Users of our gas valve take out its rotor for cleaning and must get the same sealing force back by hand, with nothing to measure. Design the knob that holds the spring unit. Zero is the end face of the valve's boss, and outward is positive.

The boss is 19 mm across, with an M15 × 1 thread 5.5 deep and free room to -7.5. The rotor's head, 7.3 mm across, ends at -5.35. A 4 mm ball on it carries a washer, into which it is pressed: an 8.8 mm disc from -4.15 to -3.15, with a 7.4 mm nose on the inner side. A spring of 8.7 mm outside diameter fills -3.15 to +9.9 and presses with 95 N. Two hollow M10 × 1 screws, each 3.2 thick, sit outside it and set the force at the factory.

With the knob off, nothing may fall out. The valve runs at 225 °C, and the knob is turned cold. 1,500 a year.

Repeatable force comes from a hard stop: the knob's shoulder lands on the boss, and the spring is then always 13.05 mm long. No torque or count of turns matters.

It is turned from 303 stainless, which stands the oven and cuts threads cleanly. The nose is 6.5 mm long and carries M15 × 1, with a 13.6 mm relief at the shoulder so that the face can seat fully.

Inside, a 9 mm bore guides washer and spring. At -5.2 it steps down to 7.9 mm, which lets the rotor's head and the washer's nose through but catches the washer's disc. So the parts stay in when the knob comes off. The disc rests there 1.05 mm from its working place, which means the rotor is loaded only over about the last turn.

The outer end is tapped M10 × 1, 9 deep, for the two setting screws. The grip is 18 mm across and 16.3 long, enough for two fingers and a thumb. Turning the thread home against 95 N takes about 0.17 N m at a friction of 0.2, or 19 N at the rim. So that oily fingers don't slip before the shoulder lands, the grip has a diamond knurl at 45°, 54 teeth round and 0.25 deep. Like the threads, it is cut but not drawn.

The part in OpenSCAD (millimetres):

```openscad
// Preload sleeve.

$fn = 96;

EDGE = 0.3;  // lead-in and broken edge
KNOB_THREAD = 15;
KNOB_D = 18;
KNOB_L = 16.3;
KNOB_EDGE = 0.6;
ADJUSTER_D = 10;
ADJUSTER_THREAD = 9;
NOSE_L = 6.5;
NOSE_BORE = 7.9;
NOSE_RELIEF_D = 13.6;
NOSE_RELIEF = 1.6;
SPRING_BORE = 9;
SLEEVE_STEP = -5.2;
NOSE_EDGE = 0.7;
ADJUSTER_EDGE = 0.2;

module half_section() {
    polygon([
        // outside, from the nose up
        [KNOB_THREAD / 2 - NOSE_EDGE, -NOSE_L],
        [KNOB_THREAD / 2, -NOSE_L + NOSE_EDGE],
        [KNOB_THREAD / 2, -NOSE_RELIEF],
        [NOSE_RELIEF_D / 2, -NOSE_RELIEF],
        [NOSE_RELIEF_D / 2, 0],
        [KNOB_D / 2 - EDGE, 0],
        [KNOB_D / 2, EDGE],
        [KNOB_D / 2, KNOB_L - KNOB_EDGE],
        [KNOB_D / 2 - KNOB_EDGE, KNOB_L],
        // inside, from the knob down
        [ADJUSTER_D / 2 + ADJUSTER_EDGE, KNOB_L],
        [ADJUSTER_D / 2, KNOB_L - ADJUSTER_EDGE],
        [ADJUSTER_D / 2, KNOB_L - ADJUSTER_THREAD],
        [SPRING_BORE / 2, KNOB_L - ADJUSTER_THREAD],
        [SPRING_BORE / 2, SLEEVE_STEP],
        [NOSE_BORE / 2, SLEEVE_STEP],
        [NOSE_BORE / 2, -NOSE_L + EDGE],
        [NOSE_BORE / 2 + EDGE, -NOSE_L]
    ]);
}

module sleeve() {
    rotate_extrude() half_section();
}

sleeve();
```
